- Line from a 24.3 litre oven chamber to its vacuum valve. A pump of 2 litres a second must reach 2 mbar within 10 minutes, through this line, a valve and a hose.
- Datum: floor of the chamber's socket; x right, y rearward, z up. That socket opens to the rear. The valve's socket has its floor at (-199, -165, 165) and opens to the right.
- Both are compression fittings for 8 mm pipe, 8 mm deep, with a 6 mm passage and nuts 14 mm long.
- A deck at z 121 has a slot 11 mm wide at x 0, open to the rear from y 40. The housing's rear wall is at y 71.5.
- The vent pipe, 8 mm, runs forward at x -36, z 165, and turns left at y -85.
- The chamber's socket shifts by up to 2 mm as the chamber heats.
- Inside: air, nitrogen, water and ethanol vapour. Outside: 0.101 MPa.
- Yearly need: 2,000.

Bore matters most here. I take soft copper tube, 8 x 1 mm, whose 6 mm bore matches the fittings. With 2 mbar in the chamber it passes 135 x 0.6⁴ x 1 / 59 = 0.3 l/s, and so adds about 24.3 / 0.3 = 81 s to the pump's own 24.3 / 2 x ln(1013 / 2) = 76 s. A 2 mm wall would leave a 4 mm bore and add about 7 minutes, with little left for valve and hose.

Soft copper bends cold, and the fittings' olives grip it. Air pressure stresses the wall by only 0.101 x 4 / 1 = 0.4 MPa.

Three bends of 20 mm radius lead the pipe back, up through the deck's slot, forward and left. It turns left 80 mm ahead of the vent pipe and so never crosses it. The long legs flex when the chamber grows.

At the chamber, 17.5 mm stays straight beyond the socket, so that the 14 mm nut can slide back.

CAD program (OpenSCAD, mm):

```openscad
// Vacuum pipe.

$fn = 96;

WIDTH = 480;
DEPTH = 395;
SIDE = WIDTH / 2;
MID_Y = DEPTH / 2;
RECESS_D = 47;
RECESS_X = RECESS_D - SIDE;  // its back wall
ROOM_D = 300;
WALL = 2.5;
RIM_Y = -26;
BACK_Y = RIM_Y + ROOM_D;
BACK_OUT = BACK_Y + WALL;
SOCKET = 8;
PIPE_D = 8;
PIPE_WALL = 1;
PIPE_R = 20;
STUB_L = 54;
STUB_Z = 350;
STUB_MOUTH = BACK_OUT + STUB_L;
RISER_Y = 368;
VACUUM_X = 18;
VALVE_Z = 515;
VALVE_PITCH = 80;
VALVE_Y = [MID_Y - VALVE_PITCH / 2, MID_Y + VALVE_PITCH / 2];  // vacuum, vent
BULKHEAD_L = 20;

// Corners of the pipe's centre line, from its start in the stub's socket
function pipe_way(stub_x, points) =
    let (start = [stub_x, STUB_MOUTH - SOCKET, STUB_Z])
    [for (p = concat([start, [stub_x, RISER_Y, STUB_Z], [stub_x, RISER_Y, points[0][2]]], points))
        p - start];

function valve_way(stub_x, valve_y) =
    pipe_way(stub_x, [[stub_x, valve_y, VALVE_Z],
                      [RECESS_X + BULKHEAD_L - SOCKET, valve_y, VALVE_Z]]);

// Tube along points, with square corners bent to radius; the first leg runs square to x
module pipe(points, radius, d, wall) {
    last = len(points) - 1;
    dir = [for (i = [0 : last - 1]) (points[i + 1] - points[i]) / norm(points[i + 1] - points[i])];

    // Direction across leg i from which its section is drawn, carried round the bends
    function side(i) =
        i == 0 ? [1, 0, 0]
               : let (u = side(i - 1)) u - (u * dir[i]) * (dir[i - 1] + dir[i]);

    // Sections along the way: centre, direction, side
    steps = $fn / 4;
    stations = concat(
        [[points[0], dir[0], side(0)]],
        [for (i = [1 : last - 1])
            let (a = dir[i - 1], b = dir[i], u = side(i - 1))
            for (k = [0 : steps])
                let (t = 90 * k / steps)
                [points[i] + radius * (b - a) + radius * (a * sin(t) - b * cos(t)),
                 a * cos(t) + b * sin(t),
                 u + (u * b) * (b * (cos(t) - 1) - a * sin(t))]],
        [[points[last], dir[last - 1], side(last - 1)]]
    );

    function ring(s, r) =
        let (v = cross(s[1], s[2]))
        [for (j = [0 : $fn - 1]) s[0] + r * (s[2] * cos(360 * j / $fn) + v * sin(360 * j / $fn))];

    // Out along the outside, back along the bore
    count = len(stations);
    rings = concat(
        [for (s = stations) ring(s, d / 2)],
        [for (i = [count - 1 : -1 : 0]) ring(stations[i], d / 2 - wall)]
    );
    rows = len(rings);

    polyhedron(
        points = [for (r = rings) for (p = r) p],
        faces = [for (i = [0 : rows - 1]) for (j = [0 : $fn - 1])
            let (i2 = (i + 1) % rows, j2 = (j + 1) % $fn)
            [i * $fn + j, i2 * $fn + j, i2 * $fn + j2, i * $fn + j2]],
        convexity = 6
    );
}

pipe(valve_way(VACUUM_X, VALVE_Y[0]), PIPE_R, PIPE_D, PIPE_WALL);
```
